Two plastic vane hubs are pressed onto a splined shaft and must stop at the right depth in their air chambers. This loose piece sets that depth and turns with the shaft.

- Datum: rear face of the front bearing's inner ring, which measures 5 mm inside and 6.6 mm outside.
- The first hub's end face must stop 3.4 mm behind the datum; it is 6.4 mm across with a bore mouth of 5 mm.
- The shaft inside measures up to 4.8 mm over its spline tips.
- The fixed housing round it has a 7 mm passage.
- Pressing force reaches an estimated 900 N.
- The vane's place must not drift in service at 0 to 60 °C.
- Quantity: 1,500 a year.

A plain ring is enough, since it only passes force from one face to another. It is 3.4 mm long, turned and parted from 6061-T6 bar, then faced to length, because length is the one size that places the vanes.

The 6.5 mm outside diameter stays within the bearing's 6.6 mm inner ring and clears the fixed passage by 0.25 mm all round. The 4.9 mm bore slips over the 4.8 mm spline. Edges broken by 0.1 mm, here and on the inner ring, leave contact from 5.2 to 6.3 mm, or 9.9 mm². At 900 N the pressure is 91 MPa, well below the alloy's yield strength, so the ring keeps its length.

The part in CadQuery (millimetres):

```python
"""Spacer. Stands on the front bearing's inner ring and stops the vanes in the middle of their chambers; the spline's tips centre it. Origin on the end that meets the first hub, +Z toward the bearing, whose ring lies at Z = 3.4"""

import cadquery as cq

HOLE_EDGE = 0.1
FLANGE_L = 9.8
BOSS_L = 2
MIDDLE_L = 12.9
CHAMBER_L = 9
PILOT_L = 3.6
FRONT_BEARING = (5, 11, 5, 6.6, 8.8, 10)  # 685-2RS
SPACER_BORE_D = 4.9
SPACER_D = 6.5
GAP = 0.2
MIDDLE_Z = -FLANGE_L - MIDDLE_L / 2
MIDDLE_END = MIDDLE_L / 2 + PILOT_L
PARTITION = 2 * (MIDDLE_END - CHAMBER_L)
FRONT_VANE_Z = MIDDLE_Z + (PARTITION + CHAMBER_L) / 2
OUTER_NECK_Z = CHAMBER_L / 2 - GAP
SPACER_Z = FRONT_VANE_Z + OUTER_NECK_Z
SPACER_L = BOSS_L - FRONT_BEARING[2] - SPACER_Z

result = (
    cq.Workplane("XY")
    .circle(SPACER_D / 2)
    .circle(SPACER_BORE_D / 2)
    .extrude(SPACER_L)
    .edges("%CIRCLE")
    .chamfer(HOLE_EDGE)
)
```
